Two identical springs lift the toe of a foot pedal; we need 6,000 a year.

Each sits round a 12 mm sleeve on the pedal's axle. On the base, a hook with a 3.5 mm wide seat lies 28 mm ahead of the axle; its floor is 10 mm below the axle's centre. On the treadle, the spring pushes up against a flat painted face, 31.5 mm from the axle square to the tread. The tread slopes 25.5 degrees up to the toe at rest and 6.5 degrees when pressed, and the spring may slide on that face. To the left of each hook, 18 mm of the axle's length is free.

The toes press 100 mm ahead of the axle. The pair must give 15 to 30 N there at rest and 40 to 60 N at full stroke.

Round an axle, a torsion spring is the natural form. I use 3 mm spring wire, CNC coiled and stress relieved, on a 17.2 mm mean diameter. That is an index of 5.7, comfortable to coil.

With 3.32 turns and its legs, one spring gives 0.068 N·m per degree. Wound 17 degrees at rest, the pair gives 2.3 N·m, or 23 N at the toes. After 19 degrees more it gives 49 N. The wire then sees about 1,060 MPa, curvature included.

Pressing winds the coil tighter, the right way to load it. Its bore shrinks from 14 mm at rest to about 13.7 mm when pressed and still clears the sleeve. A pitch of 3.3 mm keeps the turns apart.

The lower leg is straight and 34 mm long, so it passes right through the hook. The upper leg rises to the treadle and ends in a 45 degree bend. The round of that bend slides on the paint, and the cut end stays clear.

The model shows the free shape, with the legs 64.5 degrees apart. Fitting closes them to 47.5 degrees, which winds the spring by its 17 degrees, to 3.37 turns on a 17 mm mean diameter. Coiled to that fitted shape, the pair would give nothing at rest and only 26 N when pressed.

The model, in FreeCAD:

```python
"""Return spring in its free shape; fitting winds it 17 degrees.

Wound about z; pressing the treadle winds it tighter. The origin is on the axle's centre line,
in line with the hook's seat; z runs to the left, x down and y toward the heel.
"""

import FreeCAD as App
import Part
from FreeCAD import Vector
from math import radians, sin

T = 1.5
TILT = 25.5
WEB_Z = 33
WIRE, FITTED_R, COIL_PITCH, LEG_RISE, SKID_BEND, SKID_L = 3, 8.5, 3.3, 22, 45, 6  # the upper leg rises to the web and bears on it with a skid
PRELOAD = 17  # degrees wound at rest
FITTED_TURNS = 3.5 - (TILT + LEG_RISE) / 360
COIL_TURNS = FITTED_TURNS - PRELOAD / 360
COIL_R = FITTED_R * FITTED_TURNS / COIL_TURNS  # the same wire in fewer turns
LOWER_LEG, UPPER_LEG = 34, (WEB_Z - T - WIRE / 2 - FITTED_R) / sin(radians(LEG_RISE))
COIL_L = COIL_PITCH * COIL_TURNS

def wire_ends():
    flats = [f for f in spring.Faces if isinstance(f.Surface, Part.Plane)]
    return sorted(flats, key=lambda f: f.CenterOfMass.z)

def tip():
    return wire_ends()[-1]

path = Part.makeHelix(COIL_PITCH, COIL_L, COIL_R)
profile = Part.Wire(Part.makeCircle(WIRE / 2, Vector(COIL_R, 0, 0), Vector(0, -1, 0)))
spring = Part.Wire(path).makePipeShell([profile], True, True)

for end, leg in zip(wire_ends(), (LOWER_LEG, UPPER_LEG)):
    spring = spring.fuse(end.extrude(end.normalAt(0, 0) * leg))

bend_centre = end.normalAt(0, 0) * UPPER_LEG
spring = spring.fuse(tip().revolve(bend_centre, Vector(0, 0, 1), SKID_BEND))
spring = spring.fuse(tip().extrude(tip().normalAt(0, 0) * SKID_L))

result = spring
Part.show(result)
```
